The operator of a mitre saw reads the table's angle here. Sizes are from the turntable's axis and top face.

- The part sits on the turntable's rim, an aluminium cylinder of 200 mm radius, 44 mm high, and turns with it 45° each way.
- A fixed pointer stands 51° left of the table's front, which is 219° from the X axis that points right. It ends 19 mm below the table's top, pointing up, and shows 0° when the table is square.
- The surrounding base has its wall at 204 mm radius.
- It must show every degree, with 15, 22.5, 30 and 45° easy to find.
- Chips, oil and wiping with a rag; no load.
- 400 a year.

There are only 4 mm between rim and wall, so the scale is a 1 mm strip of 5052 aluminium. It bends round the rim without cracking and doesn't rust. Low M3 button screws then stand 1.65 mm proud and still clear the wall by over 1 mm.

The strip is 17.5 mm high and ends 18 mm below the table's top, 1 mm above the pointer. The lines start 1 mm above that edge, so they are read right at the tip. They are 0.2 mm wide and cut 0.3 mm deep, so wiping doesn't remove them. Three lengths sort them: 11 mm at multiples of 15° and at 22.5°, 8 mm at the other fives, 4 mm for the rest. But by their lines alone 0, 15, 30 and 45° look alike, and the operator can set the wrong one. So 0, 15, 22.5, 30 and 45 are engraved above their lines, 3.5 mm high in the 5.5 mm that is free there. The figures are made of straight strokes, 0.4 mm wide and as deep as the lines.

The strip is engraved flat and then rolled. One degree is 3.5 mm at the middle of its thickness. It spans 100°, which leaves room for a screw at 47.5° on each side, outside the last line.

CAD program (CadQuery, mm):

```python
"""Mitre scale."""

from math import cos, radians, sin
import cadquery as cq

SIDES = (1, -1)


def polar(r, angle):
    return r * cos(radians(angle)), r * sin(radians(angle))


TABLE_R = 200
MITRE = 45
POINTER_AT = 219
SCALE_SPAN = 50
SCALE_H = 18
SCALE_T = 1


def sector(r0, r1, start, end):
    middle = (start + end) / 2
    return (
        cq.Workplane("XY")
        .moveTo(*polar(r0, start))
        .lineTo(*polar(r1, start))
        .threePointArc(polar(r1, middle), polar(r1, end))
        .lineTo(*polar(r0, end))
        .threePointArc(polar(r0, middle), polar(r0, start))
        .close()
    )


SCALE_TICKS = [(a, 11 if a % 15 == 0 else 8 if a % 5 == 0 else 4) for a in range(-MITRE, MITRE + 1)] + [(s * 22.5, 11) for s in SIDES]

# Figures above the long lines, 3.5 high, made of straight bars
FIGURE_Z = -3.25
FIGURE_PITCH = 0.8  # degrees from one character to the next
STEP = 1.55
BAR_T = 0.4
# Each bar's middle, across and up, then its length, across and up, in steps
BARS = {
    "a": (0, 1, 1, 0), "g": (0, 0, 1, 0), "d": (0, -1, 1, 0),
    "f": (-0.5, 0.5, 0, 1), "b": (0.5, 0.5, 0, 1), "e": (-0.5, -0.5, 0, 1), "c": (0.5, -0.5, 0, 1),
    "i": (0, 0, 0, 2), "p": (0, -1, 0, 0),
}
CHARACTERS = {"0": "abcdef", "1": "i", "2": "abged", "3": "abgcd", "4": "fgbc", "5": "afgcd", ".": "p"}


def figure(a):
    """The bars to cut for the figure above a line."""
    text = f"{abs(a):g}"
    return [
        cq.Workplane("XY")
        .box(1, width * STEP + BAR_T, height * STEP + BAR_T, centered=(False, True, True))
        .translate((TABLE_R + SCALE_T - 0.3, y * STEP, FIGURE_Z + z * STEP))
        .rotate((0, 0, 0), (0, 0, 1), POINTER_AT + a + FIGURE_PITCH * (k - (len(text) - 1) / 2))
        .val()
        for k, character in enumerate(text)
        for y, z, width, height in [BARS[b] for b in CHARACTERS[character]]
    ]

scale = (
    sector(TABLE_R, TABLE_R + SCALE_T, POINTER_AT - SCALE_SPAN, POINTER_AT + SCALE_SPAN)
    .extrude(SCALE_H - 0.5)
    .translate((0, 0, -SCALE_H))
)

ticks = [
    cq.Workplane("XY")
    .box(1, 0.2, length, centered=(False, True, False))
    .translate((TABLE_R + SCALE_T - 0.3, 0, 1 - SCALE_H))
    .rotate((0, 0, 0), (0, 0, 1), POINTER_AT + a)
    .val()
    for a, length in SCALE_TICKS
]
scale = scale.cut(cq.Workplane(obj=cq.Compound.makeCompound(ticks)))

bars = [bar for a, length in SCALE_TICKS if length == 11 for bar in figure(a)]
scale = scale.cut(cq.Workplane(obj=bars[0].fuse(*bars[1:])))

for s in SIDES:
    hole = (
        cq.Workplane("YZ", origin=(TABLE_R - 1, 0, -SCALE_H / 2))
        .circle(3.4 / 2)
        .extrude(3)
        .rotate((0, 0, 0), (0, 0, 1), POINTER_AT + s * (SCALE_SPAN - 2.5))
    )
    scale = scale.cut(hole)

result = scale
```
